A robot joint has a hollow reducer with cables through its middle. The reducer's input shaft spins round them at up to 533 rpm, while the output turns slowly. A tube must shield the cables from the shaft and carry the output's angle to a sensor at the far end. Heights are from the output face.

- Output: a seat 28 mm across and 6 mm deep, then a 22 mm bore. The next link is screwed over this face.
- Input shaft: bore 22 mm, from 14 to 76 mm.
- Sensor: a magnet ring, bore 21 mm, from 76.5 to 80 mm, which must turn with the output.
- Cables go in with their plugs on, up to 18 mm across; a slip ring's 18.9 mm spigot also fits the far end.
- The reducer's output must not be strained by a press fit.
- No load but the drag of the cables.
- Number: 50 a year.

Between an 18.9 mm spigot inside and a 21 mm ring outside there is room for a wall of only 1 mm. The tube has a 19 mm bore and is 20.95 mm outside, which leaves 0.5 mm all round to the spinning shaft.

A collar, 27.95 mm across and 6 mm long, fills the seat in the output. It slides in with 0.05 mm of play and is held by retaining compound, so nothing presses on the reducer. The next link covers the collar, so the tube cannot come out even if the bond fails.

The tube is 80 mm long and ends flush with the magnet ring, which is bonded onto it in the same way.

It is turned from aluminium bar in one piece. Aluminium is not magnetic, so it leaves the ring's field alone, and the thin wall carries almost no load. The bore's edges are chamfered at both ends, so that plugs and cable sheaths do not catch.

CAD program (CadQuery, mm):

```python
"""Heavy cable tube."""

import cadquery as cq


class BeltStage:
    """Hollow input shaft, HTD 3M belt, brake and encoder."""

    def __init__(self, bore, z, width):
        self.bore = bore
        self.z = z
        self.width = width

    @property
    def top(self):
        return self.z + self.width + 3


HEAVY = BeltStage(bore=22, z=64, width=9)

stage = HEAVY

tube = (
    cq.Workplane("XY")
    .circle((stage.bore + 5.95) / 2)
    .extrude(6)
    .edges(">Z")
    .chamfer(0.5)
    .union(cq.Workplane("XY").circle((stage.bore - 1.05) / 2).extrude(stage.top + 4))
    .cut(cq.Workplane("XY").circle((stage.bore - 3) / 2).extrude(stage.top + 4))
)
tube = tube.faces(">Z").edges().chamfer(0.3)
tube = tube.faces("<Z").edges(cq.selectors.RadiusNthSelector(0)).chamfer(0.5)

result = tube
```
